Two of these hold the lower edge of a 3 mm ABS front cover to a machine's steel deck, 600 a year in all. Each carries a steel dowel, 5 mm in diameter and 14 mm long, that enters a 5.5 mm hole in the 5 mm deck from below when the cover is pushed up. Taking the hole's centre in the deck's underside as datum, the deck's front edge is 8 mm ahead and the cover's flat inner wall 29 mm ahead. Another panel's upper edge lies 16 mm below, and the cover must drop 6 mm to unhook. A hand may pull the cover forward with 50 N at each lug.

The lug bridges 29 mm between a plastic wall and a hole, and it must leave no mark on the cover's face. I make it of ABS, so that it bonds to the cover as like to like, and mill it from plate, since 600 small blocks don't justify a mould.

It is 20 mm wide. Below the deck it is 9 mm deep, which leaves 7 mm above the other panel for the 6 mm drop. The dowel is pressed into a 4.95 mm bore through those 9 mm, so 5 mm stands out and just fills the deck's thickness.

A bond only 9 mm high would peel easily. Ahead of the deck there is free height, so the front of the lug rises 11 mm more. The bond is then 20 x 20 mm, and 50 N over it is 0.13 MPa. An 8 mm radius leads from the flat top into the rise and stays clear of the deck's edge.

The part in CadQuery (millimetres):

```python
"""Lower lug. Bonded inside the front cover; its dowel, the peg, hooks up into the deck.
The origin is level with the deck's underside, 12 mm ahead of the hole's centre; y points to the rear, z up."""

import cadquery as cq

FASCIA_WALL = 3
SLAB = 20
LUG_W = 20
LUG_H = 9
PEG_BORE = 4.95
PEG_Y = 12

deep = SLAB - FASCIA_WALL

lug = (
    cq.Workplane("YZ")
    .polyline([(PEG_Y + 7, -LUG_H), (PEG_Y + 7, 0), (-2, 0), (4 - deep, 11), (-deep, 11), (-deep, -LUG_H)])
    .close()
    .extrude(LUG_W / 2, both=True)
    .edges(cq.selectors.NearestToPointSelector((0, -2, 0)))
    .fillet(8)
)

lug = (
    lug.copyWorkplane(cq.Workplane("XY"))
    .pushPoints([(0, PEG_Y)])
    .hole(PEG_BORE, LUG_H)
)

result = lug
```
